- Keeps cardboard dust out of a control cabinet where a lifting post comes through its top.
- The post is a painted steel tube, 228.6 mm square with 7 mm corner radii. It slides 600 mm at up to 200 mm/s, two shifts a day, and must not be scratched.
- The cabinet's top is 1.5 mm sheet with an opening 236.6 mm square about the same axis.
- Room under the sheet: 20 mm in height. Behind the post, another opening begins 152 mm from its axis.
- One for each machine, 300 a year.

The gap to close is 4 mm all round, against paint that must stay whole. A rubber lip would need a moulded or mitred frame for a square post. Felt wipes dry dust, is gentle to paint and can be cut in one piece, so I use a flat 3 mm felt frame, laser-cut without a tool.

The opening is 224.6 mm square with 5 mm corners, 2 mm tighter than the post on each side, in a soft felt that gives way that far. A rolled tube of this size may be 1.4 mm under size, or 0.7 mm on each side, and the cabinet can sit 0.5 mm off in its screw holes. An opening only 0.2 mm tighter on each side would then leave a gap of up to 1 mm for the dust; this one still presses on the paint by 0.8 mm. The outside is 272.6 mm square, which leaves an 18 mm band all round to glue to the underside of the sheet. Its rear edge is 136 mm from the axis, clear of the next opening. Glued underneath, it is almost out of sight and nothing can catch its edge from above.

The model, in OpenSCAD:

```openscad
// Post wiper.

$fn = 96;

POST = 228.6;
POST_R = 7;

w = POST + 44;
h = POST + 44;
t = 3;
r = 6;
opening = POST - 4;  // 2 mm tighter than the post on each side, so that the felt always touches it
eps = 1;

module rounded_rectangle(w, h, r) {
    offset(r) square([w - 2 * r, h - 2 * r], center = true);
}

difference() {
    linear_extrude(t) rounded_rectangle(w, h, r);
    translate([0, 0, -eps]) linear_extrude(t + 2 * eps) rounded_rectangle(opening, opening, POST_R - 2);
}
```
